Two long beams carry the wheel conveyor of a glass loading table. Measure along the beam from its cabinet end.

- Thirteen posts, 40 mm square, stand on top: the first at 30 mm, then every 335 mm, the last at 4,050.
- Four upright 12 mm plates carry the beam at 654, 746, 2,999 and 3,091 mm. It passes through windows in them, 63 mm wide and 123 mm high.
- Crossbeams are welded beneath. The two at 1,652 and 2,092 mm each press down with 5 kN when a heavy sheet is lowered.

The ends may stand up to 40 mm beyond the outer posts. The frame is welded, painted and used indoors. We build 200 beams a year.

The windows allow a section of 60 × 120 mm with 3 mm of play, so the beam is a standard rectangular tube set on edge. Its 60 mm width leaves 10 mm on each side of a post: 2 mm of flat, then the tube's 8 mm corner radius. That is enough for a 4 mm fillet weld, since the corner has fallen only 0.25 mm where the weld ends.

The worst bending is between the inner plates. Each 5 kN load acts 906 mm from the nearer one, giving 4.5 kN m. With a 4 mm wall the section modulus is about 40 cm³, so the stress is 113 MPa, a little under half the yield of S235.

The tube is sawn square to 4,080 mm, which puts each end 30 mm beyond the centre of the last post. It has no holes or notches: everything is welded to its faces, and it must slide through the plates before they are fixed.

The model, in OpenSCAD:

```openscad
// Side beam.

$fn = 96;

PITCH = 335;
SHAFT_Y = [for (k = [0:12]) (k - 5.5) * PITCH];
FRAME = [60, 120, 4];
FRAME_Y = [SHAFT_Y[0] - FRAME[0] / 2, SHAFT_Y[12] + FRAME[0] / 2];

module rounded_rectangle(w, h, r) {
    offset(r = r)
        square([w - 2 * r, h - 2 * r], center = true);
}

module tube_section(w, h, wall) {
    r = 2 * wall;
    difference() {
        rounded_rectangle(w, h, r);
        rounded_rectangle(w - 2 * wall, h - 2 * wall, r - wall);
    }
}

linear_extrude(height = FRAME_Y[1] - FRAME_Y[0])
    tube_section(FRAME[0], FRAME[1], FRAME[2]);
```
